- Carries a magnetic switch on an air cylinder and lets it be slid to its switching point, then locked.
- Datum: the cylinder's flat face and the middle of its dovetail groove.
- Groove: 10 mm wide at the mouth, 2.5 mm deep, 60° flanks. Other grooves begin 10.5 mm from the middle.
- Switch: 28.5 mm long, standing from 3.5 mm on one side of the middle to 9.5 mm on the other. One M2 × 12 screw, 5.5 mm off the centre of its length and 3.5 mm from the groove's middle, reaches 4.2 mm below its underside. That underside may be at most 4 mm above the face.
- A 16 mm wide guard must be held over the locking point by two M2 countersunk screws.
- Weld spatter, hand loads only. 1,000 a year.

It must not disturb the switch's field, so it is aluminium: 6061, milled and anodised.

- The foot is a dovetail 2 mm deep in the 2.5 mm groove. Let down, it has 0.17 mm each side and slides freely.
- An M2.5 set screw presses on the cylinder's face and lifts the holder until the foot jams against the flanks. No second clamp piece is needed. The model shows the holder level and 0.25 mm up, with 0.03 mm still free each side.
- That screw stands 7.7 mm from the middle, on the flat between the dovetail and the next groove. This is outside the foot, so the holder tips: its far edge stays on the face, and the foot jams at about 1.4°, with the holder some 0.4 mm up at the screw. The switch's higher edge is then 3.25 + 13 × tan 1.4° = 3.6 mm above the face, within the 4 mm allowed.
- The switch lies on a deck 3.5 mm above the face. Its screw goes through the deck into the foot, where there is more depth for thread.
- The holder is 19.2 mm long. Two cheeks, 1.55 mm thick, rise at its ends and leave 16.1 mm for the guard. Their countersinks are 1.15 mm deep, so the screw heads lie flush.

The model, in OpenSCAD:

```openscad
// Switch holder.

$fn = 96;

RAIL_W = 10;
RAIL_ANGLE = 60;
HOLDER_L = 19.2;
HOLDER_Y = [-10.5, 9.5];
HOLDER_LIFT = 0.25;
DECK = 3.5;
FOOT_DEPTH = 2;
FOOT_PLAY = 0.03;  // jacked up by its lock screw; let down, it has 0.17 a side to slide
CAP_L = 16;
CAP_PLAY = 0.1;
CAP_SCREW = [-8, 6];
CAP_HOLE = 2.2;
CAP_SINK_D = 4.5;
LOCK_Y = -7.7;
LOCK_D = 2.5;
SWITCH_Y = [-3.5, 9.5];
SWITCH_SCREW = [-5.5, 3.5];
SWITCH_HOLE = 2;
CHEEK_OUTLINE = [
    [HOLDER_Y[0], HOLDER_LIFT], [-13, 3], [-13, 6.5],
    [-6.5, 11], [SWITCH_Y[0], 11], [SWITCH_Y[0], DECK]
];
eps = 0.01;

// Half the width of the foot at height z
function flank(z) = RAIL_W / 2 - FOOT_PLAY - z / tan(RAIL_ANGLE);

module holder_foot() {
    top = HOLDER_LIFT + eps;
    polygon([
        [flank(top), top], [-flank(top), top],
        [-flank(-FOOT_DEPTH), -FOOT_DEPTH], [flank(-FOOT_DEPTH), -FOOT_DEPTH]
    ]);
}

module holder_profile() {
    polygon(concat(CHEEK_OUTLINE, [[HOLDER_Y[1], DECK], [HOLDER_Y[1], HOLDER_LIFT]]));
    holder_foot();
}

// Countersunk hole down from z = 0, with a 90 degree sink
module countersunk_hole(d, sink_d, depth) {
    sink = (sink_d - d) / 2;
    translate([0, 0, -depth])
        cylinder(d = d, h = depth + eps);
    translate([0, 0, -sink])
        cylinder(r1 = d / 2, r2 = sink_d / 2 + eps, h = sink + eps);
}

// Hole through the deck and the foot
module deck_hole(at, d) {
    translate([at[0], at[1], -FOOT_DEPTH - 1])
        cylinder(d = d, h = FOOT_DEPTH + DECK + 2);
}

difference() {
    rotate([90, 0, 90])
        linear_extrude(HOLDER_L, center = true)
            holder_profile();

    translate([-(CAP_L + CAP_PLAY) / 2, -3 * CAP_L / 2, DECK])
        cube([CAP_L + CAP_PLAY, 3 * CAP_L, CAP_L]);

    for (side = [1, -1])
        translate([side * HOLDER_L / 2, CAP_SCREW[0], CAP_SCREW[1]])
            rotate([0, side * 90, 0])
                countersunk_hole(CAP_HOLE, CAP_SINK_D, HOLDER_L / 2);

    deck_hole([0, LOCK_Y], LOCK_D);
    deck_hole(SWITCH_SCREW, SWITCH_HOLE);
}
```
